- Holds the two main battery leads of a drone in the middle of a cable duct, so that they don't chafe.
- The duct is an aluminium channel, 44 mm high and 20 mm deep inside. Its open side is closed by a plastic panel after the leads are in. Datum: the duct's mid-height and its open side.
- Each lead is 8.5 mm across, stiff, and carries about 117 A. Their lugs are already on, so they can't be threaded.
- Between guides, screw bosses 8.6 mm across cross the duct 15 mm above and below mid-height. Bolt ends stand 3 mm out from the duct's back.
- Vibration at 35 to 63 Hz, damp, warm cable.
- Three to a drone: 9,000 a year.

The leads must miss the bosses above and below and the bolt ends behind. That fixes where they run: 5.6 mm either side of mid-height and 8.5 mm in from the open side. There they pass the bosses with 0.85 mm to spare and the bolt ends with more than 4 mm, and 2.7 mm of rubber stays between the two.

The guide is a plain block that fills the duct, 44 x 20 mm, so it finds its own place and needs only a touch of glue. Two 8.5 mm holes hold the leads. Since the lugs are on, each hole has a 2 mm slit to the open side, and the lead is pushed in sideways. The rubber springs back behind it, and the panel then shuts the slits.

At 6 mm thick it cuts cleanly from EPDM sheet on a steel-rule die, which costs far less than a mould.

CAD program (CadQuery, mm):

```python
"""Lead guide. Fills the duct; the leads are pushed in through its slits.
The duct's open side lies at x = 102 and its mid-height at y = 275; z runs along the duct."""

import cadquery as cq

ARM_Z = 275
FRAME_GAP = 52
BAY_HALF = 102
FRAME_HALF = 125
BEAM_WEB = 3
BEAM_FLANGE = 4
GUIDE_T = 6
GUIDE_BORE = 8.5
DUCT_X = 110.5
DUCT_Z = (ARM_Z - 5.6, ARM_Z + 5.6)

half = FRAME_GAP / 2 - BEAM_FLANGE
width = FRAME_HALF - BEAM_WEB - BAY_HALF

guide = (
    cq.Workplane("XY", origin=(BAY_HALF + width / 2, ARM_Z, 0))
    .rect(width, 2 * half)
    .extrude(GUIDE_T)
    .edges("|Z")
    .fillet(2)
)
bores = (
    cq.Workplane("XY")
    .pushPoints([(DUCT_X, z) for z in DUCT_Z])
    .circle(GUIDE_BORE / 2)
    .extrude(GUIDE_T)
)
slits = (
    cq.Workplane("XY")
    .pushPoints([((BAY_HALF + DUCT_X) / 2, z) for z in DUCT_Z])
    .rect(DUCT_X - BAY_HALF, 2)
    .extrude(GUIDE_T)
)

result = guide.cut(bores).cut(slits)
```
